The last gear in a mowing robot's wheel drive turns the axle at 45 rpm with up to 6 N m. It meshes at a centre distance of 37.5 mm with a steel pinion of 12 teeth, module 1.25, 20 degrees, profile shift +0.3, and must slow it four to one. The axle is 12 mm across with a flat 4.7 mm from its centre; measured along it from a retaining clip's face, the pinion's teeth run from −0.5 to 10.5 mm, a larger wheel turns just before −0.5 mm, and a ball bearing's inner ring, 17.1 mm across, stands at 14 mm. The gearbox is greased and closed, and 60,000 gears are wanted each year.

Four to one on 12 teeth means 48 teeth and a pitch diameter of 60 mm. The profile shift is −0.3, which balances the pinion's and keeps the standard centre distance.

At 6 N m the teeth carry 6 / 0.030 = 200 N. A face of 10 mm keeps bending under 50 MPa. The flat decides the material: over 13.8 mm of length its edge sees about 90 MPa, more than acetal can bear. Steel, sintered and hardened to 45 HRC, takes it. Pressing also forms teeth and flat in one stroke, with no cutting.

A hub, 17 mm across, carries on from the teeth to 13.8 mm. It fills the space between clip and bearing but for 0.2 mm, so the gear can't wander far, and it touches only the bearing's inner ring. A pressed length varies by about 0.1 mm either way: with a hub that ends at 14 mm, the longer gears would keep the clip out of its groove. Ending at 13.8 mm leaves 0.1 to 0.3 mm of end play, and the pinion's teeth still cover the gear's. The bore has 0.1 mm of play to slide on at assembly.

The part in CadQuery (millimetres):

```python
"""Output gear. The retaining clip's face lies at z = 82, and the bearing's inner ring at z = 96."""

import math
import cadquery as cq


def polar(radius, degrees):
    return radius * math.cos(math.radians(degrees)), radius * math.sin(math.radians(degrees))


COARSE = 1.25
SHIFT = 0.3
OUTPUT_TEETH = 48
OUTPUT_Z = (82, 92, 95.8)  # ends of teeth and hub; the hub stops 0.2 short of the bearing, as a pressed length varies by 0.1 either way
OUTPUT_HUB, OUTPUT_PLAY = 17, 0.1
AXLE_D = 12
AXLE_FLAT = 4.7


def gear_outline(module, teeth, shift, z=0):
    """Involute teeth of 20 degrees, one of them on +x, thinned by 0.06 of the module; two gears so thinned have a backlash of 0.12 of it."""
    pitch, angle = module * teeth / 2, math.radians(20)
    base, tip, root = pitch * math.cos(angle), pitch + module * (1 + shift), pitch - module * (1.25 - shift)

    def involute(r):
        a = math.acos(min(base / r, 1))
        return math.tan(a) - a

    def half(r):
        return math.degrees((math.pi / 2 + 2 * shift * math.tan(angle) - 0.06) / teeth + involute(pitch) - involute(r))

    def at(r, side, tooth):
        return polar(r, 360 * tooth / teeth + side * half(r))

    start = max(base, root)
    middle = start + (tip - start) * 0.4
    wire = cq.Workplane("XY", origin=(0, 0, z)).moveTo(*at(start, -1, 0))
    for k in range(teeth):
        wire = (
            wire.threePointArc(at(middle, -1, k), at(tip, -1, k))
            .lineTo(*at(tip, 1, k))
            .threePointArc(at(middle, 1, k), at(start, 1, k))
        )
        if root < base:
            wire = wire.threePointArc(polar(root, 360 * (k + 0.5) / teeth), at(start, -1, k + 1))
        else:
            wire = wire.lineTo(*at(start, -1, k + 1))
    return wire.close()


def flat_bore(play, z0, z1):
    """The axle's section with its flat on +y."""
    radius, flat = (AXLE_D + play) / 2, AXLE_FLAT + play / 2
    x = math.sqrt(radius**2 - flat**2)
    return (
        cq.Workplane("XY", origin=(0, 0, z0))
        .moveTo(-x, flat)
        .threePointArc((0, -radius), (x, flat))
        .close()
        .extrude(z1 - z0)
    )


low, step, high = OUTPUT_Z
hub = cq.Workplane("XY", origin=(0, 0, step)).circle(OUTPUT_HUB / 2).extrude(high - step)

result = (
    gear_outline(COARSE, OUTPUT_TEETH, -SHIFT, low)
    .extrude(step - low)
    .union(hub)
    .cut(flat_bore(OUTPUT_PLAY, low, high))
)
```
